Four quadcopter arms are gripped at their roots between a deck and this lower plate.

Requirements, from the frame centre:
1. M3 arm screws enter from below at (±26.8, ±18.5) and (±36, ±10.25). Four of them stand in the plate as dowels while the arms are laid on.
2. Screw heads 5.7 mm across, on a 30.5 mm square, must pass through to the deck above. So must M2 screws on a 20 mm square.
3. The arms' undersides are 6 mm above the ground. Arm screw heads are 1.65 mm high and must clear the ground by 1 mm.
4. The arms put 511 N of tension along the plate at full thrust.
5. Cable ties pass through the middle, at y ±6.3.
6. Dry outdoor use; 2,000 a year.

Ground clearance caps the thickness at 6 − 1.65 − 1 = 3.35 mm, so I take 3 mm phenolic laminate, routed to shape. That leaves 1.35 mm under the heads.

The board screw heads pass through 6.3 mm holes. The edge swells into ears there, 20.5 mm from the centre line, which keeps a 2.1 mm web outside each hole. The M2 screws get 4.2 mm holes, so their heads pass too. Between the ears the waist is 32 mm wide. Across the middle, the window and the two tie slots leave 20.8 mm, so the tension is 511 / (20.8 × 3) = 8 MPa.

The arm screw holes are 3.2 mm, close enough to hold the screws as dowels. They have a 0.3 mm lead-in on the underside, where the screws enter, so the plate is cut underside up.

CAD program (CadQuery, mm):

```python
"""Clamp plate. Drawn underside up."""

import math

import cadquery as cq

M3_CLEAR = 3.2
LEAD_IN, LEAD_ANGLE = 0.3, 90  # at the mouths of the arm screw holes
CLAMP_T = 3
MID_POST = (36, 10.25)
ARM_NUT = (26.8, 18.5)
STACK, MINI_STACK = 30.5, 20  # standard flight controller patterns, M3 and M2
STACK_ACCESS_D, MINI_ACCESS_D = 6.3, 4.2
CLAMP_EAR_Y = 20.5
CLAMP_WAIST = [(9, 16, 1), (12, CLAMP_EAR_Y, 1.5), (18.5, CLAMP_EAR_Y, 2), (30.5, 25, 2)]
CENTRE_WINDOW = [(-7.5, 0, 1), (-4, 3.2, 1), (4, 3.2, 1), (7.5, 0, 1)]
TIE_SLOT_Y, TIE_SLOT_L, TIE_SLOT_W = 6.3, 9, 2.4
CLAMP_END = [(41, 17, 3), (40.5, 6, 3), (37, 0, 4)]


def flip_x(corners):
    return [(-x, y, r) for x, y, r in reversed(corners)]


def flip_y(corners):
    return [(x, -y, r) for x, y, r in reversed(corners)]


def whole(half):
    """A half outline and its mirror image about the x axis."""
    return [c for c in half if c[1] or c[2]] + flip_y([c for c in half if c[1]])


def pair(x, y):
    return [(x, -y), (x, y)]


def four(x, y):
    return pair(-x, y) + pair(x, y)


def square(side):
    return four(side / 2, side / 2)


def profile(corners):
    """The closed outline through (x, y, radius) corners."""
    path = cq.Workplane("XY")
    for i, (x, y, r) in enumerate(corners):
        corner = cq.Vector(x, y)
        back = (cq.Vector(*corners[i - 1][:2]) - corner).normalized()
        ahead = (cq.Vector(*corners[(i + 1) % len(corners)][:2]) - corner).normalized()
        half_angle = back.getAngle(ahead) / 2
        setback = r / math.tan(half_angle)
        start = corner + back * setback
        mid = corner + (back + ahead).normalized() * (r / math.sin(half_angle) - r)
        end = corner + ahead * setback
        path = path.lineTo(start.x, start.y) if i else path.moveTo(start.x, start.y)
        path = path.threePointArc((mid.x, mid.y), (end.x, end.y))
    return path.close()


ARM_SCREWS = four(*ARM_NUT) + four(*MID_POST)

half = CLAMP_WAIST + CLAMP_END
plate = profile(whole(flip_x(half) + half)).extrude(CLAMP_T)

# A window and two tie slots under the board stack
plate = plate.cut(profile(whole(CENTRE_WINDOW)).extrude(CLAMP_T))
plate = (
    plate.faces(">Z").workplane(origin=(0, 0, 0))
    .pushPoints(pair(0, TIE_SLOT_Y))
    .slot2D(TIE_SLOT_L, TIE_SLOT_W)
    .cutThruAll()
)

plate = (
    plate.faces(">Z").workplane(origin=(0, 0, 0))
    .pushPoints(ARM_SCREWS)
    .cskHole(M3_CLEAR, M3_CLEAR + 2 * LEAD_IN, LEAD_ANGLE)
)
plate = (
    plate.faces(">Z").workplane(origin=(0, 0, 0))
    .pushPoints(square(STACK))
    .hole(STACK_ACCESS_D)
)
plate = (
    plate.faces(">Z").workplane(origin=(0, 0, 0))
    .pushPoints(square(MINI_STACK))
    .hole(MINI_ACCESS_D)  # lets the M2 screws of a small stack through
)

result = plate
```
